Between a gearmotor and the two toothed discs that pull a robot's track, this piece must carry 0.59 N m at stall and a 23 N side pull acting 23.5 mm from the chassis plate. Distances run outward from that plate's outer face: the motor's bush ends at 0.2 mm, and its 4 mm shaft, flatted to 3.5 mm from 1.2 mm onward, ends at 9.7 mm; the inner disc has an 11.3 mm round hole and lies from 10.2 to 12.5 mm, while the outer disc lies from 34.5 to 36.8 mm and has a 7.8 mm hole with two flats 6.3 mm apart. The robots work in dry rooms and use 2,000 of these a year.

Nearly everything here is round about one axis, so I turn it from 6061-T6 bar, mill the two driving flats and drill and tap a cross hole for the set screw.

The body is 11 mm across and slides through the inner disc. It starts 1.2 mm off the plate, which keeps it 1 mm from the bush, and its shoulder stops against the outer disc.

Beyond the shoulder a 7.5 mm spigot, 6 mm across its flats, drives that disc. Each flat is 4.5 mm wide, so stall torque puts a pair of 131 N forces on their edges. The spigot is 2 mm long in a 2.28 mm disc, so a washer under an M4 screw clamps the disc and not the spigot.

At the motor end, an M3 set screw bears on the shaft's flat. The wall is 3.5 mm thick, and a 4 mm screw ends flush with the outside. Its grip at stall needs a test.

The part in build123d (millimetres):

```python
"""Coupling."""

import functools
import math
from build123d import *

SIDE_Y = 71  # outer face of the side plates
TRACK_Y = 94.5
POST_LENGTH = 22
HUB_D, HUB_FROM, SPIGOT_D, SPIGOT_FLATS, SPIGOT_H = 11, 1.2, 7.5, 6, 2
HUB_LENGTH = TRACK_Y + POST_LENGTH / 2 - SIDE_Y - HUB_FROM
SHAFT_D = 4
SHAFT_BORE = 12
GRUB_AT = 4.5
cached = functools.cache


def outline(corners):
    """A face through corners (x, y) or (x, y, radius)."""
    points = [c[:2] for c in corners]
    area = sum(a[0] * b[1] - b[0] * a[1] for a, b in zip(points, points[1:] + points[:1]))
    with BuildSketch() as face:
        Polygon(*(points if area > 0 else points[::-1]), align=None)
        for x, y, radius in (c for c in corners if len(c) == 3):
            fillet(face.vertices().sort_by_distance((x, y, 0))[0], radius)
    return face.sketch


def turned(profile):
    """A solid of revolution about z, from corners (r, z) or (r, z, radius)."""
    return revolve(Plane.XZ * outline(profile), Axis.Z, mode=Mode.PRIVATE)


def peg(start, way, diameter, length, draft=0):
    """A cylinder from start along way; with draft it narrows toward its end."""
    plane, end = Plane(start, z_dir=way), diameter / 2 - length * math.tan(math.radians(draft))
    return Solid.make_cone(diameter / 2, end, length, plane) if draft else Solid.make_cylinder(diameter / 2, length, plane)


def spigot(play=0):
    with BuildSketch() as flats:
        Circle(SPIGOT_D / 2 + play)
        Rectangle(2 * SPIGOT_D, SPIGOT_FLATS + 2 * play, mode=Mode.INTERSECT)
    return flats.sketch


HUB_THREAD, HUB_TAP, HUB_CORE, HUB_DRILL, HUB_EDGE, GRUB_THREAD = 4, 10, 3.3, 13, 0.4, 3
HUB_END, PILOT_D, PILOT_DEPTH = HUB_LENGTH + SPIGOT_H, SHAFT_D - 0.2, SHAFT_BORE + 0.6


def drill_point(diameter):
    """Length of a 118 degree drill's cone."""
    return diameter / 2 / math.tan(math.radians(59))


@cached
def make_coupling():
    """From the motor's end at z = 0, which lies 1.2 mm off the chassis plate, to the two flats that drive the outer disc"""
    r, bore, thread, core = HUB_D / 2, SHAFT_D / 2, HUB_THREAD / 2, HUB_CORE / 2
    with BuildPart() as hub:
        add(turned([(0, 0), (r - HUB_EDGE, 0), (r, HUB_EDGE), (r, HUB_LENGTH - HUB_EDGE), (r - HUB_EDGE, HUB_LENGTH), (0, HUB_LENGTH)]))
        extrude(Plane.XY.offset(HUB_LENGTH) * spigot(), SPIGOT_H)
        add(turned([
            (0, 0), (bore + HUB_EDGE, 0), (bore, HUB_EDGE), (bore, SHAFT_BORE), (PILOT_D / 2, SHAFT_BORE), (PILOT_D / 2, PILOT_DEPTH), (0, PILOT_DEPTH + drill_point(PILOT_D)),
        ]), mode=Mode.SUBTRACT)  # for the motor's 4 mm shaft
        add(turned([
            (0, HUB_END), (thread, HUB_END), (thread, HUB_END - HUB_TAP), (core, HUB_END - HUB_TAP), (core, HUB_END - HUB_DRILL), (0, HUB_END - HUB_DRILL - drill_point(HUB_CORE)),
        ]), mode=Mode.SUBTRACT)
        add(peg((0, 0, GRUB_AT), (1, 0, 0), GRUB_THREAD, r), mode=Mode.SUBTRACT)
    return hub.part


result = make_coupling()
```
